After a stator is wound, its slots must be shut toward the rotor, and the two coils that share each slot kept apart. This part does both.

- Core 45 mm long, with a 2 mm insulating plate on each end. A circuit board lies 8 mm beyond the rear of the core.
- Inside its liner, a slot starts at radius 23.45 mm, 6.25 mm wide, and widens with walls 15° to its middle line. Its floor is at 33.87 mm.
- The liner's lips leave a 2.7 mm opening toward the rotor.
- The coils start at radius 24.3 mm, with a free lane 2 mm wide between them.
- It is pushed in endways from the rear, then varnished.
- Up to 155 °C, with 220 V between neighbouring coils.
- 12 per motor, 360,000 a year.

One T-shaped section does both jobs. The head, 0.8 mm thick and 6.0 to 6.5 mm wide, lies behind the liner's lips and overlaps each by about 1.7 mm, so it cannot drop into the bore. It ends at radius 24.25 mm, just short of the coils.

The stem, also 0.8 mm thick, runs down the free lane to 0.1 mm from the liner's floor. It leaves 0.6 mm on each side, so it slides in without scraping enamel.

The section is constant, so the wedge is an extruded profile of PPS-GF40 cut to length. That plastic stays stiff at 155 °C, which matters in so thin a strip. At 55 mm it stands 5 mm out of each end of the core, past the insulating plates and 3 mm short of the board.

CAD program (OpenSCAD, mm):

```openscad
// Slot wedge.
//
// x is the distance from the motor's axis, along the middle of the slot.
// z runs to the rear from the wedge's front end, which lies 5 mm ahead of the core.

$fn = 96;

SHEET = 0.5;
SHEETS = 90;
SLOTS = 12;
STACK = SHEET * SHEETS;
TOOTH_WIDTH = 5.6;
SLOT_NEAR = 23.2;
SLOT_FLOOR = 33.2;
SLOT_FLOOR_R = 7;
LINER_THICK = 0.25;
WEDGE_THICK = 0.8;
WEDGE_OVER = 5;
WEDGE_PLAY = 0.1;
WEDGE_CORNER_R = 0.3;
WEDGE_ROOT_R = 0.4;

HALF_PITCH = 180 / SLOTS;
WEDGE_LENGTH = STACK + 2 * WEDGE_OVER;

// Half the width of a slot at x along its middle line.
function slot_half(x, inset = 0) =
    x * tan(HALF_PITCH) - (TOOTH_WIDTH / 2 + inset) / cos(HALF_PITCH);

function both_sides(half) =
    concat(half, [for (i = [len(half) - 1 : -1 : 0]) [half[i][0], -half[i][1]]]);

// A T: its head shuts the slot behind the liner's lips, and its stem parts the two coils.
module wedge_profile() {
    near = SLOT_NEAR + LINER_THICK;
    back = near + WEDGE_THICK;
    inset = LINER_THICK + WEDGE_PLAY;
    tip = (SLOT_FLOOR - inset) / cos(HALF_PITCH)
        - (SLOT_FLOOR_R - inset) * (1 / cos(HALF_PITCH) - 1);

    // Round the outer corners
    offset(r = WEDGE_CORNER_R) offset(delta = -WEDGE_CORNER_R)
        // Fillet the stem's roots
        offset(r = -WEDGE_ROOT_R) offset(delta = WEDGE_ROOT_R)
            polygon(both_sides([
                [near, slot_half(near, inset)],
                [back, slot_half(back, inset)],
                [back, WEDGE_THICK / 2],
                [tip, WEDGE_THICK / 2]
            ]));
}

linear_extrude(height = WEDGE_LENGTH)
    wedge_profile();
```
